To find a robot's zero position, a fitter screws a probe onto a fixed guide in the turning column. The probe's stylus drops into a notch in the base. Design that guide.

Measured from the seat on top of the column, downward:

- The column has a reamed 12 mm bore, 41 mm long, with a spot face of 21 mm round it.
- The notch lies 112 mm down, on the bore's axis.
- Parts of the end stop pass under the bore, with their tops 87 mm down.
- The probe has an M12 × 1 internal thread, and its stylus needs a 7 mm way.
- Between uses a plastic cap, 16 mm across with the same thread, keeps dust out.
- The guide must stay put for the robot's life; only hand forces act on it.

Yearly need: 600.

The stylus has to find a notch 112 mm below the seat, so it should be guided as far down as the passing stop parts allow. The shank is 84 mm long and clears them by 3 mm. That leaves 28 mm of free stylus; a guide that ended with the column's bore would leave 71.

The shank is 12.03 mm across and is pressed into the reamed bore, which holds it without a screw. A 16 mm collar, 4 mm high, stops it on the seat and matches the cap's rim. Above it come a 10 mm neck for the thread's run-out and 7 mm of M12 × 1. A 7 mm bore runs through all 98 mm.

Every feature is round and on one axis, so it is turned in free-cutting steel. The loads are only hand forces, so strength doesn't matter. Blackening gives some protection against rust.

The model, in build123d:

```python
"""Long gauge cartridge. z runs up from the shank's lower end; the column's seat lies at z = 84, under the collar."""

import math
from typing import NamedTuple
from build123d import *

Z = Vector(0, 0, 1)
PITCH = {3: 0.5, 4: 0.7, 5: 0.8, 6: 1, 8: 1.25, 10: 1.5, 12: 1.75, 16: 2, 20: 2.5, 24: 3}
LEAD_IN = 0.5
CHAMFER_SLOPE, WINDOW_R = math.tan(math.radians(30)), 5  # the lead-in of a milled bore; the corners of a milled window


class Key(NamedTuple):
    """A parallel key to DIN 6885, with its depths in the shaft and in the hub."""
    wide: float
    high: float
    length: float
    sunk: float
    room: float


SHAFT_KEY, TUBE_KEY = Key(6, 6, 18, 3.5, 2.8), Key(8, 5, 18, 3.1, 2)  # the low form spares a tube's wall
KEYS = {20: SHAFT_KEY, 24: Key(8, 7, 40, 4, 3.3), 32: Key(10, 8, 45, 5, 3.3), 30: TUBE_KEY, 35: TUBE_KEY, 50: TUBE_KEY}


def outline(corners, radius=0):
    """A polygon with its corners rounded to that radius, or to their own third number."""
    with BuildSketch() as flat:
        Polygon(*[corner[:2] for corner in corners], align=None)
        for corner in corners:
            if size := (*corner, radius)[2]:
                fillet(flat.vertices().sort_by_distance(corner[:2])[0], size)
    return flat.sketch


def revolved(points, at=Pos(), radius=0):
    """A solid of revolution from (r, z) corners; radius rounds those that lie off the axis and have no third number."""
    with BuildPart() as solid:
        with BuildSketch(Plane.XZ):
            add(outline([p if p[0] else (*p, 0) for p in points], radius))
        revolve(axis=Axis.Z)
    return at * solid.part


def disc(d, z0, z1, at=Pos()):
    return at * Solid.make_cylinder(d / 2, z1 - z0, Plane.XY.offset(z0))


def block(x0, x1, y0, y1, z0, z1):
    return Solid.make_box(x1 - x0, y1 - y0, z1 - z0, Plane((x0, y0, z0)))


def oval(x0, r0, x1, r1):
    """Two circles on the x axis and the tangents between them."""
    s = (r0 - r1) / (x1 - x0)
    c = math.sqrt(1 - s * s)
    a, b, d, e = (x0 + r0 * s, -r0 * c), (x1 + r1 * s, -r1 * c), (x1 + r1 * s, r1 * c), (x0 + r0 * s, r0 * c)
    with BuildSketch() as flat:
        with BuildLine():
            Line(a, b)
            ThreePointArc(b, (x1 + r1, 0), d)
            Line(d, e)
            ThreePointArc(e, (x0 - r0, 0), a)
        make_face()
    return flat.sketch.face()


def cutter(cut):
    """The room that one feature takes."""
    r = cut.d / 2
    if cut.kind in ("face", "bore"):
        return disc(cut.d, 0, cut.depth)
    if cut.kind == "spigot":
        return disc(cut.span, 0, cut.depth).cut(disc(cut.d, 0, cut.depth))
    if cut.kind == "flat":
        return block(-cut.span / 2, cut.span / 2, -r, r, 0, cut.depth)
    if cut.kind == "keyseat":
        return Solid.extrude(oval(r - cut.span / 2, r, cut.span / 2 - r, r), Z * cut.depth)
    if cut.kind == "window":
        return Solid.extrude(outline([(-cut.span / 2, -r), (cut.span / 2, -r), (cut.span / 2, r), (-cut.span / 2, r)], WINDOW_R).face(), -Z * cut.depth)
    if cut.kind == "chamfer":
        return revolved([(0, -cut.depth - 1), (r - CHAMFER_SLOPE, -cut.depth - 1), (r + cut.depth * CHAMFER_SLOPE, 0), (0, 0)])
    if cut.sink:
        return revolved([(0, 0), (0, -cut.depth), (r, -cut.depth), (r, r - cut.sink / 2), (cut.sink / 2, 0)])
    if cut.through:
        return disc(cut.d, -cut.depth, 0)
    if cut.kind == "drill":
        return revolved([(0, 0), (0, -cut.depth - cut.tip * cut.d), (r, -cut.depth), (r, 0)])
    core, deep = pilot(cut)
    return revolved([(0, 0), (0, -deep - cut.tip * core), (core / 2, -deep), (core / 2, -cut.depth), (r, -cut.depth), (r, 0)])


def pilot(cut):
    """Diameter and depth of the drill that goes before a tap or reamer."""
    return (round(cut.d - PITCH[cut.d], 1), cut.depth + 2.5 * PITCH[cut.d]) if cut.kind == "tap" else (cut.d - 0.3, cut.depth + 1.5)


def machine(cuts):
    """Takes the features out of the part that is being built."""
    if cuts:
        add([place * room for cut in cuts for room in [cutter(cut)] for place in cut.places], mode=Mode.SUBTRACT)


class Round(NamedTuple):
    """A turned shape: steps (diameter, length) from z = 0 upward, outside and in the bore; grooves (diameter, z, width) outside, recesses likewise in the bore."""
    outside: list
    inside: list = []
    grooves: list = []
    recesses: list = []
    mouth: float = 0  # the radius of the bore's upper edge

    @property
    def length(self):
        return sum(length for _, length in self.outside)


def stepped(steps, side=1):
    """The (r, z) corners of a row of steps with a lead-in at every edge; side is -1 in a bore."""
    corners, z = [], 0
    for k, (d, length) in enumerate(steps):
        rises = [side * (d - steps[j][0]) / 2 if 0 <= j < len(steps) else 1 for j in (k - 1, k + 1)]
        a, b = (LEAD_IN if rise > LEAD_IN else 0 for rise in rises)
        corners += [(d / 2 - side * a, z), (d / 2, z + a), (d / 2, z + length - b), (d / 2 - side * b, z + length)]
        z += length
    return list(dict.fromkeys(corners))


def keyway_room(shaft, z0, z1):
    key = KEYS[round(shaft)]
    return block(0, shaft / 2 + key.room, -key.wide / 2, key.wide / 2, z0, z1)


GAUGE_D = 12
GAUGE_SHANKS = {"Short": 10, "Medium": 27, "Long": 84}
GAUGE_COLLAR = 4
GAUGE_TOP = 14
GAUGES = {name: Round([(GAUGE_D + 0.03, shank), (16, GAUGE_COLLAR), (10, 3), (12, 7)], [(7, shank + GAUGE_TOP)]) for name, shank in GAUGE_SHANKS.items()}
shape = GAUGES["Long"]
cuts = ()
keyway = 0

with BuildPart() as piece:
    with BuildSketch(Plane.XZ) as half:
        bore = stepped(shape.inside, -1) or [(0, 0), (0, shape.length)]
        lip = (bore[-2][0], shape.length)
        Polygon(*stepped(shape.outside), *([*bore[:-2], lip] if shape.mouth else bore)[::-1], align=None)
        if shape.mouth:
            fillet(half.vertices().sort_by_distance(lip)[0], shape.mouth)
        for side, grooves in ((Align.MIN, shape.grooves), (Align.MAX, shape.recesses)):
            for d, z, width in grooves:
                with Locations((d / 2, z)):
                    Rectangle(5, width, align=(side, Align.MIN), mode=Mode.SUBTRACT)
    revolve(axis=Axis.Z)
    if keyway:
        add(keyway_room(keyway, 0, shape.length), mode=Mode.SUBTRACT)
    machine(cuts)

result = piece.part
```
